The back of a desk's drawer cabinet faces the visitors, so it is the side that has to look good. The cabinet also holds up one end of the desk.

- Height: from 14 mm above the floor to the underside of the desk top at 707 mm.
- The side panels, 1 mm steel, have their outer faces 379 mm apart. Their rear edges end 2 mm short of the cabinet's rearmost plane.
- The floor pan's rear flange, 28 mm high, and a top rail's flange, 60 mm high, both stand 1 mm in front of that plane, at the bottom and top.
- The cabinet is at most 387 mm wide.
- It must keep the cabinet square when a foot is pushed sideways with 400 N.
- No fixings may show on the rear face. Grey.
- 800 a year.

A single folded sheet does this: 1 mm DC01 steel, laser cut, with two bends on the press brake. It is 381 mm wide and 693 mm high.

The long edges turn forward as 18 mm lips that lap round the outside of the side panels. Visitors then see one plain face with rounded corners, and the joints lie round on the sides. The lips overlap the panels by 16 mm, which is room for a row of spot welds. The floor pan and top rail lie flat against the inside and are spot welded too. These welds go through the visitors' face, where a pointed electrode would leave dents that show through the coating. So a flat copper electrode bears on that side, and any mark left is sanded out before coating.

Fixed at all four edges, the sheet works as a shear panel. A 400 N push over 381 × 1 mm is about 1 MPa, so strength doesn't call for thicker steel.

It has no holes. It is powder coated after welding, with the whole cabinet.

CAD program (CadQuery, mm):

```python
"""Case back. y = 0 is the rear face, with y pointing forward; z = 0 is at mid-height, 360.5 mm above the floor."""

import cadquery as cq

HEIGHT = 737
BOARD = 30
UNDER = HEIGHT - BOARD
CASE_W = 381
CASE_Z = 14
CASE_LIP = 18
SKIN = 1
CASE_H = UNDER - CASE_Z


def folded(width, depth, length, radius):
    """A block standing on y = 0, with its two long edges there rounded."""
    return (
        cq.Workplane("XY")
        .box(width, depth, length, centered=(True, False, True))
        .edges("|Z and <Y")
        .fillet(radius)
    )


# the inside radius is one thickness
inside = folded(CASE_W - 2 * SKIN, CASE_LIP - SKIN, CASE_H, SKIN).translate((0, SKIN, 0))
piece = folded(CASE_W, CASE_LIP, CASE_H, 2 * SKIN).cut(inside)

result = piece
```
